- Closes the outer end of a wheel bearing's housing and keeps the bearing from moving outward.
- All depths are from the housing's end face, inward.
- Housing bore 100 mm. The bearing's outer ring, also 100 mm, begins at 17.5 mm.
- Inside turns a locknut of 75 mm diameter; the axle's end comes to 3.5 mm from the face.
- Four M8 threads, 18 mm deep, on a 125 mm circle. The end face is about 148 mm across.
- Axial load from the bearing: up to 3 kN.
- Must keep grease in and dust out. 100 a year.

The part has to locate the bearing and clear a rotating nut, so it becomes a cup with a flange. The spigot is 17.4 mm long and leaves the outer ring 0.1 mm of play: the flange seats on the housing before the ring is squeezed. At 99.92 mm it slides into the bore.

The 90 mm pocket clears the nut by 7.5 mm all round and leaves a 5 mm wall to press on the ring. Inside its 1 mm chamfers that wall has 883 mm² of end face, so 3 kN means 3.4 MPa. The flange is 146 mm across and 10 mm thick, solid in the middle, so no seal is needed there.

It is turned from C45 bar. Spigot, flange face and pocket are cut in one chucking, which keeps the face square to the spigot. Four 9 mm holes are drilled afterwards, and the part is blackened.

The model, in FreeCAD:

```python
"""Blind cover. z = 0 is the housing's end face and z points outward, so depths in the housing are negative."""

import math
import FreeCAD as App
import Part
from FreeCAD import Vector

CLEAR = {3: 3.4, 4: 4.5, 5: 5.5, 6: 6.6, 8: 9, 10: 11, 12: 13.5, 16: 17.5}
LEAD_IN = 1
RUNNING = 0.08
AXLE_BEARING, AXLE_SEAL = (55, 100, 25), (68, 90, 10)  # 22211; DIN 3760
HOUSING_W = 60
BOSS_D = 150
COVER_T = 10
COVER_PCD = 125


def circle_of(pcd, count=4, first=45):
    turns = [math.radians(first + 360 * k / count) for k in range(count)]
    return [(pcd / 2 * math.cos(a), pcd / 2 * math.sin(a)) for a in turns]


COVER_SPIGOT = (HOUSING_W - AXLE_BEARING[2]) / 2 - 0.1
cover_r = (BOSS_D - 4) / 2
spigot_end = Vector(0, 0, -COVER_SPIGOT)

spigot = Part.makeCylinder((AXLE_BEARING[1] - RUNNING) / 2, COVER_SPIGOT, spigot_end)
spigot = spigot.cut(Part.makeCylinder(AXLE_SEAL[1] / 2, COVER_SPIGOT, spigot_end))
cover = Part.makeCylinder(cover_r, COVER_T).fuse(spigot).removeSplitter()

# lead-in on the rim of the cover and the end of the spigot
edges = [
    e for e in cover.Edges
    if isinstance(e.Curve, Part.Circle)
    and (abs(e.Curve.Radius - cover_r) < 1e-4 or abs(e.Curve.Center.z + COVER_SPIGOT) < 1e-4)
]
cover = cover.makeChamfer(LEAD_IN, edges)

holes = [Part.makeCylinder(CLEAR[8] / 2, COVER_T, Vector(x, y, 0)) for x, y in circle_of(COVER_PCD)]
result = cover.cut(holes)
Part.show(result)
```
